Please design the member that joins two milled blocks in the centre frame of a spraying drone. We need 800 a year.

Datum: the middle of its length, on its top face; x runs along it, z up.

- The blocks' shoulders stand 171 mm apart. From each, a tongue 15.5 mm wide and 50 mm long reaches toward the middle, between z = -2.5 and -38. The tongues have M5 threads that open downward at x = ±43.5 and ±77.5.
- A tank or a battery bay rests on the top face. It is held by M5 screws at x = ±28, driven from below; their heads are 9.5 mm wide.
- The tank's side stands 17 mm from the member's centre plane, the battery bay's side 11 mm.

At full thrust the member sees 185 N m of bending in the upright plane and 120 N m of twist. Crop chemicals drip on it.

Twist calls for a closed section, and the tongues call for a hollow one. Standard 20 × 40 × 2 mm box in 6063-T6 does both: its 16 × 36 mm inside leaves 0.25 mm a side for epoxy and 0.5 mm above the tongue. It leaves 7 mm to the tank and 1 mm to the battery bay. The rail is sawn to 171 mm, drilled in a jig and anodised.

Four 5.5 mm holes in the lower wall take the tongue screws. The screws at ±28 mm clamp the top wall only, so the lower wall has 10.5 mm holes there to pass their heads. These end 2.25 mm short of the tongues.

The plain section sees 185,000 / 2,223 = 83 MPa. At the access holes it is about 119 MPa. Twist adds 120,000 / (2 × 684 × 2) = 44 MPa of shear. Together that is about 141 MPa, under the alloy's yield of about 170 MPa.

The model, in OpenSCAD:

```openscad
// Side rail. The origin is the middle of the section, 20 mm below the brief's datum on the top face.

$fn = 96;
eps = 0.01;

RAIL_W = 20;
RAIL_H = 40;
RAIL_WALL = 2;
RAIL_R = 1;
SIDE_RAIL = [23, 194];
RAIL_SCREWS = [8, 42];  // from each end
RAIL_HOLES = 28;  // tank and cradle screws, each way from a side rail's middle

SIDE_RAIL_L = SIDE_RAIL[1] - SIDE_RAIL[0];

module section() {
    difference() {
        offset(r = RAIL_R)
            square([RAIL_W - 2 * RAIL_R, RAIL_H - 2 * RAIL_R], center = true);
        square([RAIL_W - 2 * RAIL_WALL, RAIL_H - 2 * RAIL_WALL], center = true);
    }
}

// A hole up through the bottom wall.
module bottom_hole(x, d, depth) {
    translate([x, 0, -RAIL_H / 2 - eps])
        cylinder(d = d, h = depth + eps);
}

// A hole down through the top wall.
module top_hole(x, d, depth) {
    mirror([0, 0, 1])
        bottom_hole(x, d, depth);
}

// Screws go into the tongues from below; those in the top wall come in through a larger hole.
module rail_holes(length, on_top) {
    for (s = [-1, 1], k = RAIL_SCREWS)
        bottom_hole(s * (length / 2 - k), 5.5, RAIL_WALL + 3);
    for (x = on_top) {
        top_hole(x, 5.5, RAIL_WALL + 3);
        bottom_hole(x, 10.5, RAIL_WALL + 5);
    }
}

difference() {
    rotate([90, 0, 90])
        linear_extrude(height = SIDE_RAIL_L, center = true)
            section();
    rail_holes(SIDE_RAIL_L, [-RAIL_HOLES, RAIL_HOLES]);
}
```
